We need the cross rail that closes each end of a serving cart's upper frame and carries its table top. Take the middle of its length as datum.

- It fits between two side rails, 40 mm high and 20 thick, whose inner faces are 500 mm apart. Two M5 screws come through each side rail, 10 mm above and below mid-height, reaching 11.5 mm past its face.
- The table top lies on it. The top has M5 inserts, 7 mm deep, on the rail's centreline at ±60 and ±190 mm, and must come off from below.
- Corner braces hang under both ends, on M5 nuts in a slot-6 groove along the centreline.
- At mid-length and mid-height twelve leads of 2 to 3.5 mm cross one rail together, and a single one crosses the other. Their plugs, 13 x 4.5 mm, are already fitted.

The rail with the twelve leads also has a 7 kg robot arm standing on the table 64 mm outside it. Twenty a year.

The rail has to match its neighbours' height and offer a groove for the braces. So I saw it from the 20 x 40 slotted aluminium profile, 500 mm long and standing on edge. The profile's two cores lie 10 mm either side of the middle, just where the side rails' screws arrive. Tapped M5, 16 mm deep, they take the 11.5 mm with room to spare.

Four 5.5 mm holes run up through the full 40 mm for the table's screws. Their counterbores are 9 mm wide and 6.5 deep. The groove is 6.1 deep, so each head seats on metal just past its floor. An M5 x 40 screw then reaches 6.5 mm into the insert.

The leads pass through a round-ended window, 52 x 14 mm, milled through the 20 mm thickness. It lets the plugs through one by one and leaves 13 mm of profile above and below. Leads that sag onto sharp edges would chafe as the cart rolls, so the edges are broken by 0.5 mm, on both faces and at the floors of the grooves that the window cuts.

The window's flanks lie 7 mm from mid-height, and the grooves' mouths begin at 6.9. Its round ends would therefore leave feather-edged tips on the grooves' lips. The bevel runs on 2.8 mm past the straight flanks and cuts these tips off where they are about 0.5 mm thick. The edges left inside the profile's hollows are scraped by hand before any lead goes in.

The part in build123d (millimetres):

```python
"""Top end rail. It lies along z, about its middle; +x is its underside."""

from functools import cache
from build123d import *

WIDE, THIN, PROFILE_R = 40, 20, 1.5  # 20 x 40 extrusion, slot 6 at 20 pitch
SLOT_OFF, SLOT_MOUTH, SLOT_LIP, SLOT_ROOM, SLOT_DEEP, SLOT_FLOOR = 10, 6.2, 1.8, 11, 6.1, 5.6
CORE_D, CORE_TAP = 4.2, 16  # cores take M5
SINK_D, SINK_DEEP = 9, 6.5  # counterbores for M5 cap screws
M5 = 5
M5_FREE = 5.5
RAIL = 500
TOP_SCREW_YS = (-190, -60, 60, 190)  # the top is screwed from below
WINDOW_W = 52
WINDOW_H = 14
WINDOW_BREAK = 0.5  # bevel on the window's edges, so that the leads don't chafe
BEVEL_TO = 21.8  # from mid-length; here the lips' tips beside the window are about 0.5 thick
X = Vector(1, 0, 0)
Y = Vector(0, 1, 0)
Z = Vector(0, 0, 1)
BOTH = (-1, 1)
CUT = Mode.SUBTRACT
HANGING = (Align.CENTER, Align.CENTER, Align.MAX)


def facing(point, way, along=None):
    """A place whose z points the given way."""
    return Location(Plane(origin=point, z_dir=way, x_dir=along))


def side(y):
    """The x-z plane at y; a negative extrusion runs toward +y."""
    return Plane.XZ.offset(-y)


def holes(places, d, depth, lead=0):
    """Holes down from each place, with a lead-in chamfer if one is given."""
    with Locations(*places):
        Cylinder(d / 2, depth, align=HANGING, mode=CUT)
        if lead:
            Cone(d / 2, d / 2 + lead, lead, align=HANGING, mode=CUT)


def outline_of(points):
    """A polygon whose face looks along +z, whichever way round its corners run."""
    area = sum(a[0] * b[1] - b[0] * a[1] for a, b in zip(points, points[1:] + points[:1]))
    with BuildSketch() as outline:
        Polygon(*(points if area > 0 else points[::-1]), align=None)
    return outline.sketch


def slot_corners():
    """One T-slot as (across, depth) corners."""
    half = [(SLOT_MOUTH / 2, 0), (SLOT_MOUTH / 2, SLOT_LIP), (SLOT_ROOM / 2, SLOT_LIP),
            (SLOT_ROOM / 2, SLOT_DEEP - (SLOT_ROOM - SLOT_FLOOR) / 2), (SLOT_FLOOR / 2, SLOT_DEEP)]
    return half + [(-a, d) for a, d in half[::-1]]


SLOTS = [((x, s * THIN / 2), (0, s)) for s in BOTH for x in (-SLOT_OFF, SLOT_OFF)] + [((s * WIDE / 2, 0), (s, 0)) for s in BOTH]
SLOT_OUTLINES = [[(p[0] + a * n[1] - d * n[0], p[1] - a * n[0] - d * n[1]) for a, d in slot_corners()] for p, n in SLOTS]
CAVITY_HALF = [(2.7, -8.2), (2.7, -6.2), (6.1, -2.8), (6.1, 2.8), (2.7, 6.2), (2.7, 8.2)]
CAVITY = CAVITY_HALF + [(-x, -y) for x, y in CAVITY_HALF]


@cache
def profile():
    with BuildSketch() as section:
        RectangleRounded(WIDE, THIN, PROFILE_R)
        for corners in (*SLOT_OUTLINES, CAVITY):
            add(outline_of(corners), mode=CUT)
        with Locations((-SLOT_OFF, 0), (SLOT_OFF, 0)):
            Circle(CORE_D / 2, mode=CUT)
    return section.sketch


def extrusion(length, tapped=(), sunk=()):
    """A length about its middle, along z. tapped: (core's x, end); sunk: counterbored holes as (place, depth)."""
    with BuildPart() as bar:
        extrude(Pos(0, 0, -length / 2) * profile(), length)
        if tapped:
            holes([facing((x, 0, end * length / 2), end * Z) for x, end in tapped], M5, CORE_TAP)
        for place, depth in sunk:
            holes([place], M5_FREE, depth)
            holes([place], SINK_D, SINK_DEEP)
    return bar.part


EVERY_CORE = [(x, end) for x in (-SLOT_OFF, SLOT_OFF) for end in BOTH]
TOP_HOLES = [facing((WIDE / 2, 0, y), X) for y in TOP_SCREW_YS]
WINDOW_ENDS = [facing((0, s * THIN / 2, end * (WINDOW_W - WINDOW_H) / 2), s * Y) for s in BOTH for end in BOTH]
# Section of the bevel where the window's flanks meet the grooves' floors; its planes lie at 45 degrees and meet at BEVEL_X
BEVEL_X = WINDOW_H / 2 + WINDOW_BREAK + SLOT_DEEP - THIN / 2
BEVEL_HALF = [(SLOT_OFF, -THIN / 2), (SLOT_OFF, BEVEL_X - SLOT_OFF), (BEVEL_X, 0), (SLOT_OFF, SLOT_OFF - BEVEL_X), (SLOT_OFF, THIN / 2)]
BEVEL = BEVEL_HALF + [(-x, -y) for x, y in BEVEL_HALF]

with BuildPart() as rail:
    add(extrusion(RAIL, EVERY_CORE, [(p, WIDE) for p in TOP_HOLES]))
    # Countersinks for the window's round ends; the window leaves their outer WINDOW_BREAK
    holes(WINDOW_ENDS, WINDOW_H - 2 * WINDOW_BREAK, THIN / 4, 2 * WINDOW_BREAK)
    with BuildSketch(side(0)):
        SlotOverall(WINDOW_W, WINDOW_H, rotation=90)
    extrude(amount=THIN / 2, both=True, mode=CUT)
    extrude(outline_of(BEVEL), BEVEL_TO, both=True, mode=CUT)  # edges left in the hollows are scraped by hand

result = rail.part
```
